- A see-through cover for a heated block on a bench instrument. It must stay open unaided.
- Datum: the hinge axis, at mid-width. The flat deck lies 3.5 mm below it and runs 17 mm behind it.
- Hinge: two 2 mm pins, each running from 5 to 35 mm off centre. The case's knuckles fill 10.25 to 24.25 mm on both sides.
- To be covered: a step 82.2 x 58.2 mm, centred 35.5 mm ahead of the axis and level with it at the top; inside it, a block up to 3.5 mm above the axis.
- Room: 100 mm wide, 72 mm ahead of the axis, 38 mm above it.
- Load: 25 N backwards on the free edge when open.
- The block reaches 100 °C. Wiped with soap or ethanol.
- 4,000 a year.

Clear, and warm from a 100 °C block: that points to polycarbonate, moulded in a polished tool. The box is 96 x 64.5 x 21 mm with 2 mm walls and 1° of draft, and leaves 12 mm of air above the block.

The rear wall has to swing past the step. Its inner lower corner turns on a radius of √(5² + 3.5²) = 6.1 mm, and the step begins 6.4 mm from the axis.

Three knuckles, bored 2.3 mm, turn freely on the pins. Four heels stop the lid at 92° and lie flat on the deck, reaching 15 mm behind the axis. The centre of gravity is then about 12 mm behind the axis, so weight alone holds the lid open. The 25 N push puts 25 x 67.5 / 15 = 113 N on the heels' tips together, which needs a test.

The part in CadQuery (millimetres):

```python
"""Lid."""

import cadquery as cq

DRAFT = 1
LID_W, LID_D, LID_H, LID_WALL, LID_R, LID_OPEN = 96, 64.5, 21, 2, 3, 92
HINGE_UP = 3.5
KNUCKLE_R = 2.75
HINGE_PLAY = 0.25
KNUCKLE_X = (10, 24.5, 35)  # ends of the middle, the shell's and the outer knuckles
PIN_FREE = 2.3
HEEL_W, HEEL_H = 2.4, 15  # the lid's stop


def lid_box(inset):
    """The lid's box about the hinge's axis, shut, so far inside its outer face."""
    outline = (
        cq.Sketch()
        .rect(LID_W - 2 * inset, LID_D - 2 * inset)
        .vertices()
        .fillet(LID_R - inset)
    )
    return (
        cq.Workplane("XY", origin=(0, -KNUCKLE_R - HINGE_PLAY - LID_D / 2, -HINGE_UP))
        .placeSketch(outline)
        .extrude(LID_H - inset, taper=DRAFT)
        .faces(">Z")
        .edges()
        .fillet(LID_R - 0.5 - inset)
    )


inner, between, outer = KNUCKLE_X
root = KNUCKLE_R + HINGE_PLAY + LID_WALL / 2

lid = lid_box(0).cut(lid_box(LID_WALL))

for start, end in ((-outer, -between), (-inner, inner), (between, outer)):
    knuckle = (
        cq.Workplane("YZ")
        .workplane(offset=start)
        .moveTo(-root, -KNUCKLE_R)
        .lineTo(0, -KNUCKLE_R)
        .threePointArc((KNUCKLE_R, 0), (0, KNUCKLE_R))
        .lineTo(-root, KNUCKLE_R)
        .close()
        .extrude(end - start)
    )
    lid = lid.union(knuckle)

# four heels come down flat on the deck when the lid is open
heels = (
    cq.Workplane("XY")
    .pushPoints(
        [(way * (x - HEEL_W / 2), (HINGE_UP - root) / 2) for way in (-1, 1) for x in (inner, outer)]
    )
    .rect(HEEL_W, root + HINGE_UP)
    .extrude(HEEL_H, taper=LID_OPEN - 90)
)
pin = cq.Workplane("YZ").circle(PIN_FREE / 2).extrude(LID_W / 2, both=True)

result = lid.union(heels).cut(pin)
```
